Needed: the pinion on the motor of a robot's swing axis, 200 a year.

Measured from the shoulder of the motor shaft toward its tip:
- The shaft end is 24 k6 and 30 long, with a key 8 wide that stands 3 proud. The tip has an M8 thread, for a screw and a washer of 28.
- The mating gear has 98 teeth of module 2.5, 20°, straight. It lies 150 from the shaft's axis, and its face runs from 3 to 28.
- The pinion is lowered on the motor's shaft through a hole of 68.
- Peak torque 47 N m, reversing; up to 3,830 rpm; in oil.
- The pinion must not creep along the shaft.

At 150 between centres and module 2.5 the two gears share 120 teeth, so this one has 22. Its tip circle is 60, which passes the 68 hole with 4 mm all round.

The weak place of a small pinion on a thick shaft is the rim above the keyway. From the keyway's corner to the tooth root there are 8.6 mm, about 1.5 tooth depths.

It is 31 long on a shaft end of 30. So it stands 1 mm past the tip, and the washer clamps it against the shoulder instead of bottoming on the shaft. The same length covers the mating face with 3 mm over at each end.

At the peak the teeth carry 1.7 kN, about 83 MPa at the root (form factor 0.33). 16MnCr5 is hobbed and case-hardened for wear, and the bore is ground to fit the k6 shaft. Both mouths have a 0.5 chamfer to start it on.

The part in CadQuery (millimetres):

```python
"""Swing pinion."""

import math
import cadquery as cq

LEAD_IN = 0.5
KEYS = {22: (6, 2.8), 24: (8, 3.3), 32: (10, 3.3)}  # DIN 6885, by shaft: width, and depth in the hub


def polar(r, angle, x=0, y=0):
    return x + r * math.cos(math.radians(angle)), y + r * math.sin(math.radians(angle))


SWING_MOTOR = dict(end=(24, 30))
MODULE = 2.5
PINION_Z = 22
GEAR_W = 25
BACKLASH = 0.12
PINION_W, PINION_BORE = GEAR_W + 6, SWING_MOTOR["end"][0] - 0.01  # H7 on k6


def spun(profile):
    """A profile (r, z) turned about z."""
    return cq.Workplane("XZ").polyline(profile).close().revolve(360, (0, 0, 0), (0, 1, 0))


def keyway(d, width, depth, lo, hi):
    return cq.Workplane("XY", origin=(0, 0, lo)).box(d / 2 + depth, width, hi - lo, centered=(False, True, False))


def gear_outline(teeth):
    """Involute teeth of 20 degrees, the first on +x."""
    pitch = MODULE * teeth / 2
    base, root, tip = pitch * math.cos(math.radians(20)), pitch - 1.25 * MODULE, pitch + MODULE
    involute = lambda r: math.tan(math.acos(min(base / r, 1))) - math.acos(min(base / r, 1))
    half = lambda r: math.degrees((math.pi * MODULE / 2 - BACKLASH) / (2 * pitch) + involute(pitch) - involute(r))
    middle = (root + tip) / 2
    outline = cq.Workplane("XY").moveTo(*polar(root, -half(root)))
    for k in range(teeth):
        a, b = 360 * k / teeth, 360 * (k + 1) / teeth
        outline = (
            outline.threePointArc(polar(middle, a - half(middle)), polar(tip, a - half(tip)))
            .lineTo(*polar(tip, a + half(tip)))
            .threePointArc(polar(middle, a + half(middle)), polar(root, a + half(root)))
            .lineTo(*polar(root, b - half(root)))
        )
    return outline.close()


PINION_HOLE = [(PINION_BORE / 2 + LEAD_IN, PINION_W), (PINION_BORE / 2, PINION_W - LEAD_IN), (PINION_BORE / 2, LEAD_IN), (PINION_BORE / 2 + LEAD_IN, 0)]

pinion = (
    gear_outline(PINION_Z)
    .extrude(PINION_W)
    .cut(spun([(0, 0), (0, PINION_W), *PINION_HOLE]))
    .cut(keyway(PINION_BORE, *KEYS[round(PINION_BORE)], 0, PINION_W))
)

result = pinion
```
